The transistors on a robot joint's round drive board get hot, and there is no fan. Lead their heat down to the joint's aluminium bearing plate. Datum is the plate's face, z = 0, and the joint's axis, x = 0.

The board's underside is at z = 43. The hot field lies from x = 16 to 65 and is 40 mm wide. A soft insulating pad, 2 mm thick, goes between; it works best when squeezed to 1.6. Two M3 screws can pass the board at opposite corners of the field, (19.5, 16.5) and (61.5, −16.5).

A brake of Ø86 stands on the plate up to z = 25. Above it, a small bracket reaches z = 35.6, and within 15 mm of the axis a little higher. The plate has two M3 threads on Ø97, 8° to each side of the x axis.

The joint gets knocked and shaken in transport. We use 1200 a year.

The shape follows from the obstacles: a leg beside the brake and a shelf over it. That is one constant section, so I saw it from a 6063-T6 extrusion, 40 mm wide, and mill and drill the rest. The alloy conducts well.

The leg stands from x = 44 to 56, 1 mm clear of the brake. At 12 × 40 mm and 37 mm high it costs about 0.037 / (200 × 0.00048) = 0.4 K for each watt, a little more with its screw holes. The shelf is 4.5 thick. Its underside at z = 36.9 clears the bracket by 1.3 mm, and its tip stops at x = 16.

The top is milled down by 1.6 mm, except for two bosses of 7 × 7 mm at the board's screws. The board is pulled onto the bosses, so the pad is squeezed to 1.6 whatever the fitter's torque.

The screws to the plate sit in deep counterbores and clamp only the lowest 15 mm of the leg, so M3 × 20 is long enough.

The model, in FreeCAD:

```python
"""Shoulder heat sink."""

import math
import FreeCAD as App
import Part
from FreeCAD import Vector

SINK_W = 40
SINK_T = 4.5
SINK_GRIP = 15
SINK_TIP, SINK_LEG, SINK_BACK, SINK_CIRCLE, SINK_SCREWS = 16, 44, 56, 97, (-8, 8)  # from the axis; the angles of its screws
SINK_BOSS = 7
SINK_BOSS_H = 1.6
CLEARANCE = {2.5: 2.9, 3: 3.4, 4: 4.5, 5: 5.5, 6: 6.6, 8: 9, 10: 11}
COUNTERBORE = {3: 6, 4: 7.5, 5: 9.5, 6: 11, 8: 14, 10: 17}

rise = 18  # over the brake
shelf = 65  # how far from the axis its heat sink reaches
brake_l = 25
post_l = brake_l + rise


def polar(r, angle, z=0):
    return Vector(r * math.cos(math.radians(angle)), r * math.sin(math.radians(angle)), z)


def heat_sink_holes():
    top = post_l - SINK_BOSS_H
    holes = []
    for angle in SINK_SCREWS:
        holes.append(Part.makeCylinder(CLEARANCE[3] / 2, top, polar(SINK_CIRCLE / 2, angle)))
        holes.append(Part.makeCylinder(COUNTERBORE[3] / 2, top - SINK_GRIP, polar(SINK_CIRCLE / 2, angle, SINK_GRIP)))
    return holes


def sink_bosses():
    """At two opposite corners of a heat sink's shelf, with the transistors between them."""
    y = (SINK_W - SINK_BOSS) / 2
    return [(SINK_TIP + SINK_BOSS / 2, y), (shelf - SINK_BOSS / 2, -y)]


def sink_boss_holes():
    depth = SINK_BOSS_H + SINK_T
    return [Part.makeCylinder(3 / 2, depth, Vector(x, y, post_l - depth)) for x, y in sink_bosses()]


def heat_sink_section():
    """Its leg stands on the bearing plate beside the brake, and its shelf lies under the transistors."""
    top, under, end = post_l, post_l - SINK_BOSS_H - SINK_T, shelf
    return [(SINK_LEG, 0), (SINK_BACK, 0), (SINK_BACK, under), (end, under),
            (end, top), (SINK_TIP, top), (SINK_TIP, under), (SINK_LEG, under)]


def pad():
    """A heat sink's shelf without its bosses."""
    z = post_l - SINK_BOSS_H
    outline = Part.makeBox(shelf - SINK_TIP, SINK_W, SINK_BOSS_H, Vector(SINK_TIP, -SINK_W / 2, z))
    bosses = [Part.makeBox(SINK_BOSS, SINK_BOSS, SINK_BOSS_H, Vector(x - SINK_BOSS / 2, y - SINK_BOSS / 2, z))
              for x, y in sink_bosses()]
    return outline.cut(bosses)


points = [Vector(x, -SINK_W / 2, z) for x, z in heat_sink_section()]
sink = Part.Face(Part.makePolygon(points + points[:1])).extrude(Vector(0, SINK_W, 0))
sink = sink.cut(pad())
for hole in heat_sink_holes() + sink_boss_holes():
    sink = sink.cut(hole)

result = sink.removeSplitter()
Part.show(result)
```
